- One at each corner of a robot base, in front of a wheel; 800 a year.
- Datum: u outward from the robot's axis along the wheel's axle, v across it. The underside lies 10 mm above the chassis, on spacers with M6 screws at (238, ±88).
- Carries a rubber buffer at (274, 30), M4 from below; a switch with an M8 barrel at (274, −30); a downward-looking sensor at (272, 0), with M3 screws at v = ±14 and an 8 mm eye; a cable clip with an M4 screw at (269, −58).
- The wheel and its hub need free space to u = 248 within v = ±76.
- The floating skirt's inner face is an arc of radius 197 about u = 109.5. It must be stopped after 21 mm of travel.
- The buffer, 30 mm tall, pushes sideways with up to 44 N.
- The wheel drive comes out this way in service.

Since the drive leaves outward, this has to be a bridge that unscrews, not part of the chassis. I cut it from 4 mm mild steel by laser, tap it and zinc plate it. It needs no bend.

Two legs, 20 mm wide, stand either side of a wheel gap that runs to u = 252 and v = ±78. The crossbar outside the gap is 33 mm deep at the middle and holds buffer, sensor and switch in a row. Its outer edge is the skirt's own arc, 21 mm further in, so the edge itself is the stop, with the same gap all along it.

The buffer's push makes at most 44 × 30 = 1.3 N m. The nearer leg takes two thirds. At its screw hole 13.4 mm of width remains, which gives about 25 MPa. The 4 mm thickness also gives the M4 clip screw and M3 sensor screws enough thread without nuts, and the sensor looks through a 10 mm hole.

The model, in OpenSCAD:

```openscad
/* Bumper tab. A bridge over a wheel's slot: it carries a buffer of the skirt, a bumper switch, a cliff sensor and a clip for their leads. Its outer edge follows the skirt, and stops it. */

$fn = 96;

CLEAR_4 = 4.5;
CLEAR_6 = 6.6;
WALL = 3;
BASE_HALF = 287.5;
// radii of the base's corners and sides, over its half width
CORNER_RATIO = 0.7;
SIDE_RATIO = 2;
SKIRT_Z = 32;
CREASE_Z = 93;
SKIRT_FOOT_HALF = 284;
SKIRT_SLOPE = (BASE_HALF - SKIRT_FOOT_HALF) / (CREASE_Z - SKIRT_Z);
CHASSIS_Z = 35;
CHASSIS_T = 10;
CHASSIS_TOP = CHASSIS_Z + CHASSIS_T;
TAB_T = 4;
TAB_U = 228;
TAB_HALF = 98;
TAB_GAP = [252, 78];  // the gap takes the wheel: to u, half width
TAB_SCREW = [238, 88];
TAB_SPACER = [6.4, 12, 10];
TAB_FILLET = 4;
BUFFER_AT = [274, 30];
BUMPER_SWITCH = [8, 36];
SWITCH_AT = [274, -30];
BUMPER_TRAVEL = 21;  // from 0.2 m/s: the switches open after 3, at 25 N; relay and brakes take 30 ms, or 6; braking on a diagonal takes 11.5; the buffers then push with 175 N
CLIFF_U = 272;
CLIFF_EAR = 14;
CLIFF_EYE = 10;
HARNESS_D = 8;
TAB_CLIP = [257, -58];
CLIP_REACH = 8;

function turned(p, degrees) =
    [p.x * cos(degrees) - p.y * sin(degrees), p.x * sin(degrees) + p.y * cos(degrees)];

// Points of an arc, without its last one.
function arc(centre, r, from, to, steps = 96) =
    [for (i = [0 : steps - 1])
        let (t = from + (to - from) * i / steps)
        centre + r * [cos(t), sin(t)]];

function skirt_half(z) = SKIRT_FOOT_HALF + (z - SKIRT_Z) * SKIRT_SLOPE;

// The base's outline: four flat arcs and four corner arcs.
module plan(half, inset = 0) {
    side = SIDE_RATIO * half;
    corner = CORNER_RATIO * half;
    back = side - half;
    centre = (sqrt(2 * pow(side - corner, 2) - pow(back, 2)) - back) / 2;
    join = atan2(centre, centre + back);  // where a side meets a corner
    quarter = concat(
        arc([-back, 0], side - inset, -join, join),
        arc([centre, centre], corner - inset, join, 90 - join)
    );
    polygon([for (turn = [0, 90, 180, 270]) for (p = quarter) turned(p, turn)]);
}

TAB_Z = CHASSIS_TOP + TAB_SPACER[2];

// Round holes, to subtract from a profile.
module holes(points, d) {
    for (p = points) translate(p) circle(d = d);
}

TAB_HOLES = [for (s = [-1, 1]) [TAB_SCREW.x, s * TAB_SCREW.y]];
CLIFF_HOLES = [for (s = [-1, 1]) [CLIFF_U, s * CLIFF_EAR]];
HARNESS_REACH = HARNESS_D / 2 + CLIP_REACH;
TAB_CLIP_HOLE = [TAB_CLIP.x + HARNESS_REACH, TAB_CLIP.y];

module outline() {
    difference() {
        intersection() {
            rotate(45) plan(skirt_half(TAB_Z), WALL + BUMPER_TRAVEL);
            translate([TAB_U, -TAB_HALF]) square([TAB_HALF, 2 * TAB_HALF]);
        }
        translate([TAB_U, 0])
            square([2 * (TAB_GAP.x - TAB_U), 2 * TAB_GAP.y], center = true);
    }
}

module rounded(r) {
    offset(r = -r) offset(delta = r)  // inner corners
        offset(r = r) offset(delta = -r)  // outer corners
            children();
}

module tab() {
    linear_extrude(TAB_T)
        difference() {
            rounded(TAB_FILLET) outline();
            holes(TAB_HOLES, CLEAR_6);
            holes([BUFFER_AT], CLEAR_4);
            holes([SWITCH_AT], BUMPER_SWITCH[0] + 0.5);
            holes([[CLIFF_U, 0]], CLIFF_EYE);
            holes([TAB_CLIP_HOLE], 4);
            holes(CLIFF_HOLES, 3);
        }
}

tab();
```
